The fixed end of a variable vacuum capacitor needs a part that closes the lower housing, carries fifteen thin cups and passes 43 A at 13.56 MHz to a flat strap; 2,000 are needed a year. Measured up from the strap's face, where one central M6 and six M3 screws on a 38 mm circle enter, the housing's 1 mm floor starts at 3.5 mm (44 mm hole, flat out to 49 mm), the cups' floors stack from 9 to 11.25 mm on 10 mm holes, and a 5.98 mm alumina pin has its foot at 13.5 mm. The pin centres the moving cups across 0.4 mm gaps, their hub comes down to 25 mm and must stay 4 mm clear, and the part sees furnace runs at 820 and 730 °C, then high vacuum inside and air outside.

This part is terminal, vacuum wall and cup mount at once, so I turn it in one piece from oxygen-free copper, which conducts well and suits the vacuum furnace.

The strap's screws decide the shape. Under a 3.5 mm rim alone, their holes would break into the vacuum. A pad therefore rises through the housing to 9 mm. The M3 holes end at 7.75 mm with their drill points, leaving 1.25 mm of copper; the M6 hole ends 1.5 mm below the pin's seat.

The pad is 43.96 mm across, so it centres the housing with 0.02 mm a side for braze. The 52.8 mm rim laps the whole flat of the housing's floor, 2.5 mm wide.

The 10 mm post takes the cups as a push fit. It ends at 20.5 mm, 4.5 mm short of the moving hub, and holds the pin 7 mm deep. Post and pin seat are cut in one chucking, because the jig that trues the pin to the cups has only 0.03 mm a side in which to shift it.

The part in build123d (millimetres):

```python
"""Base."""

import math
from build123d import *

BRAZE_GAP = 0.04  # on the diameter of a spigot
EDGE = 0.3  # broken edges and lead-ins
BASE_D, BASE_H = 52.8, 3.5
PAD_D, PAD_H = 44, 5.5  # rises through the lower housing, so that the terminal's holes are blind
POST_D, POST_H = 10, 11.5  # the cups are a push fit on it
STUD_D, STUD_DEPTH, STUD_DRILLED = 6, 8, 10.5  # M6 for the fixed terminal
STRAP_D, STRAP_CIRCLE, STRAP_HOLES = 3, 38, 6  # M3 for the strap
STRAP_CORE, STRAP_DEPTH, STRAP_DRILLED = 2.5, 6, 7
FINE = 1  # pitch of the M6 thread
PIN_D = 6
PIN_SEAT = 7
Z_FIXED = BASE_H + PAD_H
Z_PIN = Z_FIXED + POST_H - PIN_SEAT
STANDING = (Align.CENTER, Align.CENTER, Align.MIN)


def boss(d, z0, z1, mode=Mode.ADD):
    """A cylinder on the axis of the part being built."""
    with Locations((0, 0, (z0 + z1) / 2)):
        Cylinder(d / 2, abs(z1 - z0), mode=mode)


def bore(d, z0, z1):
    boss(d, z0, z1, Mode.SUBTRACT)


def point(d):
    """Length of a 118 degree drill point."""
    return d / 2 / math.tan(math.radians(59))


def drilled(d, depth):
    """A blind hole up from z = 0 that ends in the drill's point."""
    bore(d, 0, depth)
    with Locations((0, 0, depth)):
        Cone(d / 2, 0, point(d), align=STANDING, mode=Mode.SUBTRACT)


def rims(part, *places):
    """The round edges at each (diameter, height)."""
    rounds = part.edges().filter_by(GeomType.CIRCLE)
    return [e for e in rounds for d, z in places if abs(2 * e.radius - d) < 0.1 and abs(e.arc_center.Z - z) < 0.01]


top = Z_FIXED + POST_H
with BuildPart() as base:
    boss(BASE_D, 0, BASE_H)
    boss(PAD_D - BRAZE_GAP, BASE_H, Z_FIXED)
    boss(POST_D, Z_FIXED, top)
    chamfer(rims(base, (BASE_D, 0), (PAD_D, Z_FIXED), (POST_D, top)), EDGE)
    bore(PIN_D + BRAZE_GAP, Z_PIN, top)
    drilled(STUD_D - FINE, STUD_DRILLED)
    bore(STUD_D, 0, STUD_DEPTH)
    with PolarLocations(STRAP_CIRCLE / 2, STRAP_HOLES):
        drilled(STRAP_CORE, STRAP_DRILLED)
        bore(STRAP_D, 0, STRAP_DEPTH)

result = base.part
```
